A black helmet-shaped cover on a toy-sized quadcopter needs its barred visor, as a separate trim piece that goes on by hand, without glue, and stays on in a tumble. 20,000 a year.

Heights are from the floor, y is positive toward the tail. The visor lies on the helmet's crown. At y -10 the crown is 13.3 mm half wide at z 50, 9.6 at 53.5, 5.8 at 56.3 and 2.3 at 58. Two square holes, 1.4 mm across, go down through it at x ±4.4, y -10, and open into free room below z 55. A brow begins at y -2.3, and the camera's window lies below z 55.7 at the nose. The craft may be no taller than 65 mm. An upside-down landing puts this piece on the floor first.

It takes the first knock upside down, so it should flex: PP, injection moulded in black. Its underside follows the crown with 0.02 mm of clearance, so knocks pass into the helmet and not into the pegs.

It is about 1 mm thick at the crown and tops out at z 59. In plan it spans 25.8 mm and ends at y -3.5, short of the brow. Six slots with rounded corners leave bars at least 1.6 mm wide between them.

Two round pegs, about 1.6 mm, press into the 1.4 mm square holes. They bite only on the flats, and the corners take up what is displaced. Each has a 1.64 mm bead below a 1.56 mm neck, which clicks out below z 55. The bead is slight enough to strip from the mould, and the pegs stand in the mould's opening direction, so no slide is needed.

CAD program (build123d, mm):

```python
"""Visor."""

from functools import cache
from build123d import *

HELMET = [
    (25, [(0, -31), (11, -29), (21, -23), (28, -11), (28, 4), (22, 18), (12, 28), (0, 31)]),
    (33, [(0, -28.2), (9.6, -26.5), (18.4, -21), (24.4, -10.6), (24.4, 2.4), (18.8, 14.6), (10, 23.2), (0, 25.8)]),
    (40.5, [(0, -25.3), (8, -23.8), (15.4, -19), (20.4, -10.2), (20.2, 0.6), (15.2, 10.6), (8, 17.4), (0, 19.6)]),
    (46, [(0, -23.1), (6.6, -21.8), (12.8, -17.4), (16.8, -10), (16.4, -1), (12.2, 6.8), (6.4, 11.8), (0, 13.4)]),
    (50, [(0, -21.3), (5.4, -20.2), (10.4, -16.4), (13.3, -10), (13, -2.6), (9.6, 3.4), (5, 7), (0, 8)]),
    (53.5, [(0, -19.5), (4, -18.6), (7.6, -15.4), (9.6, -10), (9.4, -3.8), (7.2, 0.6), (3.8, 3), (0, 3.6)]),
    (56.3, [(0, -17.6), (2.5, -16.9), (4.7, -14.4), (5.8, -10), (5.7, -5), (4.5, -1.5), (2.4, 0), (0, 0.4)]),
    (58, [(0, -15.4), (1.1, -14.9), (1.9, -13.2), (2.3, -10), (2.3, -6.2), (1.9, -3.6), (1.1, -2.5), (0, -2.2)]),
]
PEG_D = 1.6
PEG_BEAD = 1.64
VISOR_T, VISOR_PEG = 1.2, (4.4, -10, 55)
VISOR_FRONT, VISOR_BACK = [(0, -17.2), (6.5, -15.3), (12.9, -12)], [(12.9, -7.7), (6.5, -4.9), (0, -3.5)]
VISOR_SLOTS = [[(0.9, -15.2), (3.4, -14.6), (3.4, -5.4), (0.9, -5)], [(5.4, -14.1), (8, -12.9), (8, -7), (5.4, -6.2)], [(9.6, -12.2), (11.9, -11), (11.9, -8.7), (9.6, -8)]]


def turned(outline, angle=360):
    """A body of revolution about z from its (radius, height) outline."""
    with BuildPart() as body:
        with BuildSketch(Plane.XZ):
            Polygon(*outline, align=None)
        revolve(axis=Axis.Z, revolution_arc=angle)
    return body.part


def both(body):
    """A body and its twin on the other side of the craft."""
    return [body, body.mirror(Plane.YZ)]


def outline(z, half, inset):
    """A closed symmetric curve through a half outline, moved inward by inset."""
    ring = [Vector(x, y, z) for x, y in half[::-1] + [(-x, y) for x, y in half[1:-1]]]
    along = [(ring[(k + 1) % len(ring)] - p).normalized() + (p - ring[k - 1]).normalized() for k, p in enumerate(ring)]
    points = [p + Vector(t.Y, -t.X).normalized() * inset for p, t in zip(ring, along)]
    return Wire([Edge.make_spline(points, periodic=True, parameters=list(range(len(points) + 1)))])


@cache
def helmet(inset=0.0):
    return Solid.make_loft([outline(z - inset, half, inset) for z, half in HELMET])


@cache
def visor_plan():
    """The visor's outline with its six slots, as an upright prism."""
    with BuildPart() as prism:
        with BuildSketch(Plane.XY.offset(46)) as plan:
            with BuildLine():
                Spline(*VISOR_FRONT)
                Line(VISOR_FRONT[-1], VISOR_BACK[0])
                Spline(*VISOR_BACK)
                mirror(about=Plane.YZ)
            make_face()
            fillet([v for v in plan.vertices() if abs(v.X) > 1], 1)
            for slot in VISOR_SLOTS:
                for side in (1, -1):
                    with BuildSketch(mode=Mode.SUBTRACT) as opening:
                        Polygon(*[(side * x, y) for x, y in slot][::side], align=None)
                        fillet(opening.vertices(), 0.5)
        extrude(amount=16)
    return prism.part


def visor_pegs():
    r = PEG_D / 2
    return both(Pos(*VISOR_PEG) * turned([(0, -1.2), (r - 0.25, -1.2), (PEG_BEAD / 2, -0.35), (r - 0.02, -0.05), (r + 0.01, 2.7), (0, 2.7)]))


@cache
def make_visor():
    with BuildPart() as visor:
        add(visor_plan())
        add(helmet(-VISOR_T * 0.85), mode=Mode.INTERSECT)
        add(helmet(-0.02), mode=Mode.SUBTRACT)
        add(visor_pegs())
    return visor.part


result = make_visor()
```
